- A sewer crawler needs a rear view for reversing. This piece holds a small camera and its window in the hull's rear wall.
- z = 0 is the wall's outer face, z outward.
- Wall: 9 mm thick, with a 20 mm hole. The hole widens to 22.3 mm for the outer 2 mm, for an O-ring of 20 x 1.5. M3 threads lie level, 14.5 mm to each side.
- Camera: 16 mm across, 13.5 mm long. At its rear end a key, 2.9 mm wide and 3 mm long, stands up to a radius of 9.5 mm; it must keep the picture upright.
- Window: 15.8 mm across, 2 mm thick, right in front of the camera.
- A valve with a 10 mm hexagon sits 17.5 mm to one side and 13 mm lower.
- Exposure: 10 m of sewage, knocks from debris.
- 200 a year.

Sewage and knocks call for 316. The neck, bore and window seat must share one axis, so the piece is turned; its flange, holes and notch are milled.

The neck is 19.9 mm and fills the wall's 9 mm. It passes through the O-ring and squeezes it radially in its recess: (22.3 - 19.9) / 2 leaves 1.2 mm for the 1.5 mm cord, a squeeze of 20%. The recess is 2 mm deep, so the flange only closes it. The flange is 7 mm thick and 26 mm across, with two ears for the M3 screws. The ears set it level and stay clear of the valve.

The bore is 16.1 mm from behind and ends at a lip 2 mm thick with a 13 mm opening. The window goes in from inside and is bonded to this lip, so debris strikes the steel first. Water pressure pushes the window off its seat: 0.1 MPa on the opening is 13 N, or 0.2 MPa on the bond. I accept that for the protected glass.

A notch 3 mm wide and 2 mm deep in the neck's end takes the camera's key. The ears are alike, so the piece also fits upside down: the notch, on +y, must point up when it is screwed on.

The part in FreeCAD (millimetres):

```python
"""Rear camera housing. Its two screws set it level, and a notch in its neck takes the camera's key."""

import math
import FreeCAD as App
import Part
from FreeCAD import Vector

CLEARANCE = {2: 2.4, 2.5: 2.9, 3: 3.4, 4: 4.5, 6: 6.6}
LEAD = 0.4
REAR_SCREWS = (-14.5, 14.5)
NECK_D = 20
NECK_L = 9
HOUSING_H = 7
HOUSING_R = 13
WINDOW_D = 13
WINDOW_SEAT = 5
REAR_KEY = 3


def belt(x, r, middle_r):
    """The outline that a taut belt takes round a circle at the origin and a smaller one at x on either side."""
    nx = (middle_r - r) / x
    ny = math.sqrt(1 - nx**2)
    mx, my = middle_r * nx, middle_r * ny
    ex, ey = x + r * nx, r * ny
    edges = [
        Part.Arc(Vector(-ex, ey, 0), Vector(-x - r, 0, 0), Vector(-ex, -ey, 0)).toShape(),
        Part.LineSegment(Vector(-ex, -ey, 0), Vector(-mx, -my, 0)).toShape(),
        Part.Arc(Vector(-mx, -my, 0), Vector(0, -middle_r, 0), Vector(mx, -my, 0)).toShape(),
        Part.LineSegment(Vector(mx, -my, 0), Vector(ex, -ey, 0)).toShape(),
        Part.Arc(Vector(ex, -ey, 0), Vector(x + r, 0, 0), Vector(ex, ey, 0)).toShape(),
        Part.LineSegment(Vector(ex, ey, 0), Vector(mx, my, 0)).toShape(),
        Part.Arc(Vector(mx, my, 0), Vector(0, middle_r, 0), Vector(-mx, my, 0)).toShape(),
        Part.LineSegment(Vector(-mx, my, 0), Vector(-ex, ey, 0)).toShape(),
    ]
    return Part.Face(Part.Wire(edges))


def half_section(*steps):
    """The face to revolve about z, from (diameter, z)."""
    points = [Vector(d / 2, 0, z) for d, z in steps]
    return Part.Face(Part.makePolygon(points + points[:1]))


def revolve(face):
    return face.revolve(Vector(0, 0, 0), Vector(0, 0, 1), 360)


d, bore = NECK_D - 0.1, 16.1
housing = belt(REAR_SCREWS[1], 4, HOUSING_R).extrude(Vector(0, 0, HOUSING_H))
neck = revolve(half_section((0, -NECK_L), (d - 2 * LEAD, -NECK_L), (d, LEAD - NECK_L), (d, 0), (0, 0)))
housing = housing.fuse(neck).removeSplitter()

window = revolve(half_section(
    (0, HOUSING_H), (WINDOW_D + 2, HOUSING_H), (WINDOW_D, HOUSING_H - 1), (WINDOW_D, WINDOW_SEAT),
    (bore, WINDOW_SEAT), (bore, -NECK_L), (0, -NECK_L)))
housing = housing.cut(window)
for x in REAR_SCREWS:
    housing = housing.cut(Part.makeCylinder(CLEARANCE[3] / 2, HOUSING_H, Vector(x, 0, 0)))
housing = housing.cut(Part.makeBox(REAR_KEY, d, 2, Vector(-REAR_KEY / 2, 0, -NECK_L)))

result = housing.removeSplitter()
Part.show(result)
```
